On the shaft of a small servo motor, this gear drives the first wheel of the reduction at up to 22,000 rpm and 7.6 mN m, with frequent reversals, in grease. Measured up from the motor's mounting face, the 1.5 mm shaft ends at 3.7 mm and has eight fine ribs, 1.55 mm across, from 1.7 to 3.4 mm; the wheel has 50 teeth of module 0.3, 20°, profile shift −0.4, lies 9 mm away and spans 2.2 to 3.4 mm. The space round the shaft is 4.8 mm across, from 0.8 to 4.1 mm high, and 30,000 are needed a year.

A centre distance of 9 mm with 50 teeth of module 0.3 leaves 10 teeth for this gear. So few teeth would be undercut, so the profile is shifted by +0.4, which also matches the wheel's −0.4 and keeps the centres at 9 mm.

The load is small: 7.6 mN m / 1.5 mm = 5 N. Brass C360 carries that, and it turns, reams and hobs cleanly.

The wall is the delicate place. From the 1.5 mm bore to the 2.49 mm root circle there is only 0.5 mm. A plain heavy press could split it, so the bore is reamed to the shaft's size and the shaft's narrow ribs cut their own grooves, with retaining compound.

A length of 2 mm covers the wheel's 1.2 mm face with room at both ends. The lower mouth opens to 1.8 mm to start the gear on the shaft.

The model, in build123d:

```python
"""Motor pinion. Its lower end is at z = 0, which lies 1.7 mm above the motor's mounting face."""

from collections import namedtuple
from math import acos, cos, pi, radians, sin, tan
from build123d import *

Gear = namedtuple("Gear", "module teeth shift backlash", defaults=(0.015,))
pressure_angle = 20
motor_gear = Gear(0.3, 10, 0.4)


def tip_d(gear):
    return gear.module * (gear.teeth + 2 + 2 * gear.shift)


def root_d(gear):
    return tip_d(gear) - 4.5 * gear.module


motor_pinion_l = 2
motor_pinion_mouth = 0.15
motor_shaft_d = 1.5
UP = (Align.CENTER, Align.CENTER, Align.MIN)


def polar(r, angle):
    return r * cos(angle), r * sin(angle)


def half_tooth(gear, r):
    """Half the angle that an involute tooth takes up at radius r."""
    alpha, pitch_r = radians(pressure_angle), gear.module * gear.teeth / 2
    thickness = gear.module * (pi / 2 + 2 * gear.shift * tan(alpha)) - gear.backlash
    here = acos(min(1, pitch_r * cos(alpha) / r))
    return thickness / (2 * pitch_r) + tan(alpha) - alpha - tan(here) + here


def toothed(gear, z=0, tip=None, root=None):
    """The outline of a gear, with a tooth on +x."""
    tip_r, root_r = (tip or tip_d(gear)) / 2, (root or root_d(gear)) / 2
    base_r = gear.module * gear.teeth / 2 * cos(radians(pressure_angle))
    foot_r = base_r if base_r > root_r + 0.03 else root_r
    radii, pitch = (foot_r, (foot_r + tip_r) / 2, tip_r), 2 * pi / gear.teeth
    foot = half_tooth(gear, foot_r)
    edges = []
    for k in range(gear.teeth):
        rise, fall = ([polar(r, k * pitch + side * half_tooth(gear, r)) for r in radii] for side in (-1, 1))
        crest = (rise[2], polar(tip_r, k * pitch), fall[2])
        floor = [polar(root_r, k * pitch + a) for a in (foot, pitch / 2, pitch - foot)]
        edges += [Edge.make_three_point_arc(*arc) for arc in (rise, crest, fall, floor)]
        if foot_r > root_r:
            edges += [Edge.make_line(polar(root_r, k * pitch - foot), rise[0]), Edge.make_line(floor[0], fall[0])]
    with BuildSketch(Plane.XY.offset(z)) as outline:
        make_face(edges)
    return outline.sketch


with BuildPart() as part:
    extrude(toothed(motor_gear), amount=motor_pinion_l)
    Cylinder(motor_shaft_d / 2, motor_pinion_l, align=UP, mode=Mode.SUBTRACT)
    Cone(motor_shaft_d / 2 + motor_pinion_mouth, motor_shaft_d / 2, motor_pinion_mouth, align=UP, mode=Mode.SUBTRACT)

result = part.part
```
